- Job: steady the lower end of a pump shaft that hangs in coolant. It takes side forces only, no thrust.
- Runs on an alumina journal, 17 mm in diameter and 14 mm long, which overlaps the bush at both ends.
- Sits in a stainless holder: bore 22 H7, 9 mm deep, outside 25.4 mm, with a lip of 19.5 mm bore under it. The holder can be heated to 270 °C for assembly.
- The holder's axis may lie up to 0.08 mm off the shaft's.
- 2,870 rpm at 50 Hz, 3,450 at 60 Hz.
- Lubricated only by the coolant, 0 to 80 °C, which carries grit.
- It must stay fixed in the holder when hot.
- 10,000 needed a year.

Grit rules out a soft bearing metal, so the bush is silicon carbide: pressed with its grooves, fired, then ground outside and in.

The bore is 17.2 mm. That gives 0.10 mm of radial play, more than the 0.08 mm by which the holder can be off centre. Three half-round grooves, 0.8 mm deep, run the full length and flush grit out.

Ceramic is strong in compression, so the holder shrinks round it. The outside is 22.06 h6, which is 0.026 to 0.06 mm tight in the seat. Steel outgrows the carbide by 13e-6 x 22 x 60 = 0.017 mm in coolant at 80 °C, so some grip always remains. At 270 °C the holder opens by about 0.09 mm and the bush drops in.

It fills the 9 mm seat, and 0.4 mm chamfers protect its edges.

CAD program (OpenSCAD, mm):

```openscad
// Bearing bush.

$fn = 96;

BUSH_D = 22;
BUSH_BORE = 17.2;
BUSH_H = 9;
FLUSH_D = 1.6;
BUSH_GRIP = 0.06;  // the holder's shrink fit, which stays tight in hot coolant

stock = 0;
eps = 0.01;

// a ring with all four of its edges chamfered
module ring(outside, bore, height, edge) {
    ro = outside / 2;
    ri = bore / 2;
    rotate_extrude()
        polygon([
            [ri + edge, 0],
            [ro - edge, 0],
            [ro, edge],
            [ro, height - edge],
            [ro - edge, height],
            [ri + edge, height],
            [ri, height - edge],
            [ri, edge]
        ]);
}

difference() {
    ring(BUSH_D + BUSH_GRIP + 2 * stock, BUSH_BORE - 2 * stock, BUSH_H, 0.4 + stock);
    for (a = [0, 120, 240])  // grooves that flush grit out
        rotate([0, 0, a])
            translate([BUSH_BORE / 2, 0, -eps])
                cylinder(d = FLUSH_D, h = BUSH_H + 2 * eps);
}
```
